If its control fails, a steered wheel module must be stopped mechanically 127° either side of straight ahead, by blocks that meet in the 9.1 mm gap between the turning deck and the fixed ring above it. One design serves all three places, each centred 165 mm from the steering axis on two M8 threads 21 mm apart along the tangent: one under the ring at 0° and two on the deck at ±142°, with free room from 148 to 183 mm radius. The drive can push with 1,500 N m, the ring's block must also pass about 1.2 mm above proximity switches set flush in the deck, and 600 are needed a year for dusty, wet halls.

The blocks stand 142° apart and must touch at 127°, so each spans 15°. Its ends follow radii, and flat meets flat.

I cut it by laser from 7.94 mm C45 plate. That leaves 1.2 mm to the opposite face, which is also the switches' gap, and lets the blocks overlap by 6.8 mm in height. The steel also trips an inductive switch.

The push is 1,500/0.165 = 9.1 kN. The block is 24 mm deep radially with 2 mm corners, so about 20 × 6.8 mm bears, at 67 N/mm². Two M8 screws would see 9.1 kN/(2 × 36.6 mm²) = 124 N/mm² in shear if friction gave nothing.

The screws are countersunk, since an 8 mm cap head would strike the opposite face. Symmetry lets the same block serve on the ring and at both ends of travel. Tumbling breaks the edges, and blackening gives light rust protection.

The model, in CadQuery:

```python
"""Stop block. The origin is the middle of its seating face, 165 mm from the steering axis, and +x points away from that axis. Drawn as it sits on the deck; under the ring it is turned over."""

import math
import cadquery as cq

CLEARANCE = {3: 3.4, 5: 5.5, 6: 6.6, 8: 9, 10: 11, 12: 13.5}
COUNTERSINK = 18  # ISO 10642, M8
STOP_R = 165
STOP_W = 24
STOP_T = 7.94
STOP_SPAN = 15
STOP_SCREWS = 21

slope = math.tan(math.radians(STOP_SPAN / 2))
outline = [
    (out * STOP_W / 2, side * (STOP_R + out * STOP_W / 2) * slope)
    for out, side in ((-1, -1), (1, -1), (1, 1), (-1, 1))
]

block = (
    cq.Workplane("XY")
    .polyline(outline)
    .close()
    .extrude(STOP_T)
    .edges("|Z")
    .fillet(2)
    .faces(">Z")
    .workplane(origin=(0, 0, STOP_T))
    .pushPoints([(0, side * STOP_SCREWS / 2) for side in (-1, 1)])
    .cskHole(CLEARANCE[8], COUNTERSINK, 90)
)

result = block
```
